- Connects a blown-fuse lamp's circuit board to one metal grip lug of a fuse. It carries milliamps, at up to 690 V.
- Datum: the board's face (X 0) and the lowest position of the lug's underside (Y 0); mm.
- The lug's head spans X 10.8 to 30.8, is 3 thick in Y and 10 deep along the strip's width. It arrives from above, sliding down.
- In use its underside may rest anywhere from Y 0 to 6.5, and contact must hold throughout.
- Solder area on the board: Y −3 to 5.
- Between board and lug there is an opening in a plastic wall, from Y −6.5 to 1.5. Above it the wall stands 0.3 off the board, and the foot's end must fit behind it.
- The fuse beside it loses 48 W, so the spring stays warm.
- 120,000 a year.

The lug's resting place varies by 6.5 mm, so the spring has to be long and soft. Phosphor bronze strip, 0.25 × 5 mm, keeps its spring when warm and solders well once tinned. It is stamped and bent in a progressive die.

A 7 mm foot lies on the board. Its last 3.2 mm, from Y 1.5 to 4.7, are behind the wall, where 0.3 − 0.25 = 0.05 mm is left for solder. So the foot must be held flat on the board while it is soldered, and no solder may lie on top of its end. From it the strip rises 7 mm straight out through the wall's opening, then slants upward for 20 mm under the lug. Its free crest stands at Y 7.5, 1 mm above the highest lug, so it always touches.

With an arm of about 26 mm the rate is roughly 3EI/L³ = 3 × 110,000 × 0.0065 / 26³ ≈ 0.12 N/mm. That is under 1 N at full travel, too little to hinder loading a fuse.

The last 1.5 mm turns away by 45°, so the lug lands on a rounded crest and not on the strip's cut end. The inside bend radii are 0.75 mm, three thicknesses.

CAD program (OpenSCAD, mm):

```openscad
// Sensing spring. Here X runs down the board, from the brief's Y 4.7,
// and Y runs out from the board, from the middle of the foot's thickness.

$fn = 96;

FEELER_T = 0.25;
FEELER_W = 5;
FEELER_R = 0.75;
FEELER_FOOT = 7;
FEELER = [[FEELER_FOOT, 90], [7, 31], [20, -45], [1.5, 0]];  // length, then turn

function along(heading) = [cos(heading), sin(heading)];
function left_of(heading) = [-sin(heading), cos(heading)];

// The centre line of strip or wire that starts along X, as [point, heading] pairs.
function bent(runs, radius, at = [0, 0], heading = 0, i = 0) =
    i == len(runs) ? [] :
    let (
        turn = runs[i][1],
        end = at + runs[i][0] * along(heading),
        r = sign(turn) * radius,
        centre = end + r * left_of(heading),
        steps = ceil($fn * abs(turn) / 360)
    )
    concat(
        [[at, heading], [end, heading]],
        [for (j = [1:1:steps - 1])
            let (a = heading + turn * j / steps)
            [centre - r * left_of(a), a]],
        bent(runs, radius, centre - r * left_of(heading + turn), heading + turn, i + 1)
    );

// A strip of the given thickness, centred on the line.
module trace(line, thickness) {
    n = len(line);
    polygon(concat(
        [for (p = line) p[0] - thickness / 2 * left_of(p[1])],
        [for (i = [n - 1:-1:0]) line[i][0] + thickness / 2 * left_of(line[i][1])]
    ));
}

module feeler() {
    linear_extrude(height = FEELER_W, center = true)
        trace(bent(FEELER, FEELER_R + FEELER_T / 2), FEELER_T);
}

feeler();
```
